- One gear used in two places in a toy gearbox: on the engine shaft and on the drive shaft. 100,000 a year.
- Both shafts: steel, 2 mm, knurled; the gear must turn with them.
- Datum: the gear's front face, measured rearward.
- Engine shaft: driven by a 10-tooth pinion, shift +0.3, centres 7.6 mm apart. Both shafts: meshes a 25-tooth idler, shift +0.3, width 1.6 mm from the datum, centres 10.6 mm apart. Module 0.4, 20°.
- The driving pinion carries a disc of 5.52 mm radius that starts at 1.9 mm.
- Casing: on the engine shaft, thrust faces at −0.2 and 4.15 mm. On the drive shaft, a wall at −0.4 mm, and a tube, bore 5.9 mm, that starts at 2.0 mm.
- Ratio from the driving pinion 2.8; up to 5.4 mN m.

The ratio asks for 28 teeth, and the centres for a shift of −0.3. At stall the teeth carry 5.4 / 5.6 = about 1 N, which is light for moulded acetal, so the neighbours set the shape.

The driving pinion's disc overlaps the gear's rim. The toothed part is therefore 1.6 mm wide and stops 0.3 mm short of the disc. The hub has to pass beside that disc: at 3.7 mm across it clears by 7.6 − 5.52 − 1.85 = 0.23 mm. The same hub fits inside the drive shaft's tube, so one mould serves both places.

The hub brings the length to 4.0 mm for a firm seat on the knurl, and leaves 0.15 mm to the rear thrust face. The bore is 1.96 mm, a 0.04 mm press, with lead-ins at both ends. The gate sits in a well 0.5 mm deep in the front face, so its stub can't rub on the casing.

The part in FreeCAD (millimetres):

```python
"""Spur gear."""

import FreeCAD as App
import Part
from FreeCAD import Vector
import math

DRAFT = 0.6
PRESS = 0.04
LEAD = 0.3  # lead-in chamfer
GATE_STUB = 0.5  # the most that a gate leaves standing
PRESSURE_ANGLE = 20
BACKLASH = 0.1  # modules off each tooth
SPUR = (0.4, 28, -0.3)
SHAFT_D = 2
GEAR_HUB_D, GEAR_X, GEAR_W, GEAR_HUB_END = 3.7, -3.7, 1.6, 0.3
GEAR_WELL_R = 2.6
GEAR_WELL_D = 1.8
Z = Vector(0, 0, 1)


def polar(r, degrees):
    return r * math.cos(math.radians(degrees)), r * math.sin(math.radians(degrees))


def gear_bore(start, end, d, lead=LEAD):
    """A hole along z, chamfered at both ends."""
    profile = [(0, start), (d / 2 + lead, start), (d / 2, start + lead), (d / 2, end - lead), (d / 2 + lead, end), (0, end)]
    points = [Vector(r, 0, h) for r, h in profile]
    section = Part.Face(Part.makePolygon(points + points[:1]))
    return section.revolve(Vector(0, 0, 0), Z, 360)


def tip_radius(gear):
    m, z, shift = gear
    return m * (z / 2 + shift + (0.9 if z < 12 else 1))


def half_tooth(gear, r):
    """Half the angle, in radians, that a tooth fills at radius r."""
    m, z, shift = gear
    a = math.radians(PRESSURE_ANGLE)
    b = math.acos(min(m * z / 2 * math.cos(a) / r, 1))
    return (math.pi / 2 + 2 * shift * math.tan(a) - BACKLASH) / z + math.tan(a) - a - math.tan(b) + b


def teeth(gear, start, width):
    """A spur gear's body with involute teeth about z; one tooth points along +x."""
    m, z, shift = gear
    root, tip = m * (z / 2 + shift - 1.25), tip_radius(gear)
    base = m * z / 2 * math.cos(math.radians(PRESSURE_ANGLE))
    low = base if base > root + 0.15 * m else root

    def flank(k, side, r):
        return Vector(*polar(r, 360 * k / z + side * math.degrees(half_tooth(gear, r))), start)

    edges = []
    for k in range(z):
        if low > root:
            edges.append(Part.makeLine(flank(k, -1, root), flank(k, -1, low)))
        edges.append(Part.Arc(*(flank(k, -1, r) for r in (low, (low + tip) / 2, tip))).toShape())
        edges.append(Part.makeLine(flank(k, -1, tip), flank(k, 1, tip)))
        edges.append(Part.Arc(*(flank(k, 1, r) for r in (tip, (low + tip) / 2, low))).toShape())
        if low > root:
            edges.append(Part.makeLine(flank(k, 1, low), flank(k, 1, root)))
        edges.append(Part.makeLine(flank(k, 1, root), flank(k + 1, -1, root)))
    return Part.Face(Part.Wire(edges)).extrude(Z * width)


def hub_gear(gear, hub_d, bore):
    wheel = teeth(gear, 0, GEAR_W)
    hub = Part.makeCylinder(hub_d / 2, GEAR_HUB_END - GEAR_X - GEAR_W, Vector(0, 0, GEAR_W))
    wheel = wheel.fuse(hub).removeSplitter()
    well_tip = GEAR_WELL_D / 2 - GATE_STUB * math.tan(math.radians(DRAFT))
    well = Part.makeCone(GEAR_WELL_D / 2, well_tip, GATE_STUB, Vector(GEAR_WELL_R, 0, 0))  # the gate's well
    return wheel.cut(well).cut(gear_bore(0, GEAR_HUB_END - GEAR_X, bore))


result = hub_gear(SPUR, GEAR_HUB_D, SHAFT_D - PRESS)
Part.show(result)
```
